Inside a ball joint's housing, a bronze seat must be clamped down so firmly that the leg's thrust, at most 3,250 N, never lifts it. This part does the clamping.

Datum: the seat's flat upper face, 20.96 mm across with a 6 mm hole in the middle. The housing has an M22 × 1 internal thread from 1 mm below the datum to its end at +6. A block closes the space at +8. Grease enters that space from the side and has to reach the 6 mm hole.

The ring is fitted from above at the bench, tightened to 20 N m and secured with thread lock. The joint works indoors and its housing is stainless. One in each of six joints, 72 a year.

At 20 N m an M22 thread clamps with about 20 / (0.2 × 0.022) = 4.5 kN, so the peak thrust of 3,250 N leaves 1.3 kN of clamping. The ring is turned from 303, stainless like its housing.

A 12 mm hexagon is broached right through. It takes a plain hexagon key for the torque, and it is also the way for the grease to the seat's hole. Between its corners and the thread's root more than 3 mm of steel remain.

The ring is 5.5 mm long, so it ends 0.5 mm below the housing's rim and leaves the space above free for grease.

Both ends are chamfered down to 20.4 mm over 0.8 mm. This starts the thread and keeps the pressing face within the seat's own 20.96. Since both ends are alike, the ring cannot be fitted the wrong way up.

The part in build123d (millimetres):

```python
"""Lock ring. Clamps the seat in its housing with 4.5 kN, more than the leg's peak thrust."""

from build123d import *

SEAT_THREAD = 22
LOCK_RING_L, LOCK_RING_HEX, LOCK_RING_NOSE_D = 5.5, 12, 20.4


def half_section(points):
    """The section of a turned piece, from diameters and heights."""
    with BuildSketch(Plane.XZ) as section:
        Polygon(*[(d / 2, z) for d, z in points], align=None)
    return section.sketch


def hexagon(across_flats, z):
    with BuildSketch(Plane.XY.offset(z)) as outline:
        RegularPolygon(across_flats / 2, 6, major_radius=False)
    return outline.sketch


with BuildPart() as lock:
    revolve(half_section([(0, 0), (LOCK_RING_NOSE_D, 0), (SEAT_THREAD, 0.8), (SEAT_THREAD, LOCK_RING_L - 0.8), (LOCK_RING_NOSE_D, LOCK_RING_L), (0, LOCK_RING_L)]), Axis.Z)
    extrude(hexagon(LOCK_RING_HEX, 0), LOCK_RING_L, mode=Mode.SUBTRACT)

result = lock.part
```
